- Surrounds a centrifuge's rotor chamber and must hold a bucket that breaks off: 1.3 kg at 64 m/s, 2.7 kJ. The unbalanced rotor then pulls sideways with 41 kN.
- Heights from the base plate's top, mm; angles from the right, toward the rear.
- Base: 4 thick, slots 5.5 × 16.4 at radius 237.5, at 38°, 142°, 218°, 322°. Deck: underside at 350.
- Joining lugs: pin holes at heights 21 and 329 at those angles, and at 329 at 63° and 117°.
- Chamber floor: radius 234.9, top at 137, tabs 16 wide at 65°, 115°, 245°, 295°, fitted from below.
- Insulated bowl: radius 234.8, lowered in; two pipes in foam 20 wide leave it leftward, 64 behind and 32 ahead of the axis, from height 314 up.
- Flying buckets with their caps: heights 210 to 330.
- Partition: 246 left of the axis, with a 200 × 44 air opening at height 96.
- Cables: cross under the wall, up to 7.5 above the base.
- The rest weighs 115 kg; limit 150.
- 600 a year.

Stopping 2.7 kJ takes steel that stretches before it tears. I roll a cylinder from 5 mm S355 and butt-weld its seam. It weighs π × 0.475 × 0.342 × 0.005 × 7,850 = 20 kg. At 10 mm it would be 40 kg, and the machine 5 kg over its limit. At 8 mm it would be 32 kg and the machine 147 kg, which the limit allows, so weight alone doesn't justify 5 mm. Containment is to be tested; if 5 mm tears, the wall must be thicker. It must then grow outward, because the floor and the bowl fill its bore, and the base's slots and the lugs' screw holes must follow.

The air openings, three of 58 × 44 mm, and the four slots for the floor's tabs reach no higher than the chamber floor's top, where no bucket flies. The slots are open at the bottom, so the floor slides up to their ends. It has only 0.1 mm of room all round, so it goes in before the seam is welded, and the wall is drawn shut round it.

Besides the lugs' pin holes, only the pipes cut into the upper wall. Their two notches, 26 mm wide, are open at the top because the bowl comes in from above. They reach 17 mm below the top of a flying bucket's cap.

Four tabs, 16 mm wide, stand in the base. If they share the 41 kN, they shear at 41,000 / (4 × 16 × 5) = 128 MPa, where S355 gives way at about 205. Holes of 5.1 mm place the lugs for welding.

The model, in OpenSCAD:

```openscad
// Guard. Z is 54 at the base plate's top; X points right and Y to the rear, from the rotor's axis.

$fn = 96;

PANEL = 2;
PLATE = 4;
BASE_Z = 54;
BROW_Z = 410;
DECK_Z = BROW_Z - PANEL;
UNDER_DECK = DECK_Z - PLATE;
LUG_HOLE = 21;
PILOT = 5.1;  // holes that are pinned together for welding
GUARD_R = 240;
GUARD_T = 5;
GUARD_Z = 62;
FLOOR_Z = 191;
GUARD_LUGS = [38, 142, 218, 322];
AIR_Z = 150;
AIR_H = 44;
HINGE_LUGS = [63, 117];  // tie the deck to the guard just ahead of each hinge
FLOOR_TABS = [65, 115, 245, 295];
TAB = 16;
COIL_PITCH = 20;
COIL_TURNS = 7;
COIL_Z = 245;
RISER = 64;
TAIL_Z = COIL_Z + COIL_PITCH * COIL_TURNS;
SEAM = 0.1;  // degrees
over = 10;
eps = 0.1;

// A wedge across the guard's wall about this angle, so wide on the wall's outside.
module guard_sector(angle, width, z0, z1) {
    half = width / GUARD_R * 90 / PI;
    inner = GUARD_R - GUARD_T - over;
    outer = GUARD_R + over;
    rotate(angle)
        translate([0, 0, z0])
            linear_extrude(z1 - z0)
                polygon([
                    inner * [cos(half), -sin(half)],
                    outer * [cos(half), -sin(half)],
                    outer * [cos(half), sin(half)],
                    inner * [cos(half), sin(half)]
                ]);
}

module pilot_hole(angle, z) {
    rotate(angle)
        translate([0, 0, z])
            rotate([0, 90, 0])
                cylinder(d = PILOT, h = 2 * GUARD_R);
}

module wall() {
    translate([0, 0, BASE_Z - PLATE])
        linear_extrude(UNDER_DECK - BASE_Z + PLATE)
            difference() {
                circle(GUARD_R, $fn = 360);
                circle(GUARD_R - GUARD_T, $fn = 360);
            }
}

difference() {
    intersection() {
        wall();
        union() {
            translate([0, 0, GUARD_Z])
                cylinder(r = GUARD_R + over, h = UNDER_DECK - GUARD_Z + eps);
            for (angle = GUARD_LUGS) {  // a foot with a tab in the base
                guard_sector(angle, 2 * TAB, BASE_Z, GUARD_Z + eps);
                guard_sector(angle, TAB, BASE_Z - PLATE - eps, BASE_Z + eps);
            }
        }
    }

    // the seam is butt-welded
    guard_sector(-SEAM / 2, GUARD_R * SEAM * PI / 180, GUARD_Z - eps, UNDER_DECK + eps);

    // the lugs' pilot holes
    for (angle = GUARD_LUGS, z = [BASE_Z + LUG_HOLE, UNDER_DECK - LUG_HOLE])
        pilot_hole(angle, z);
    for (angle = HINGE_LUGS)
        pilot_hole(angle, UNDER_DECK - LUG_HOLE);

    // the floor's tabs seat at the ends of these air slots
    for (angle = FLOOR_TABS)
        guard_sector(angle, TAB + 0.7, GUARD_Z - eps, FLOOR_Z);

    // notches for the evaporator's ends
    for (y = [RISER, -32])
        guard_sector(atan2(y, -sqrt(pow(GUARD_R, 2) - pow(y, 2))), 26, TAIL_Z - 18, UNDER_DECK + eps);

    // the fans draw air over the motor through these
    for (angle = [162, 180, 198])
        guard_sector(angle, 58, AIR_Z - AIR_H / 2, AIR_Z + AIR_H / 2);
}
```
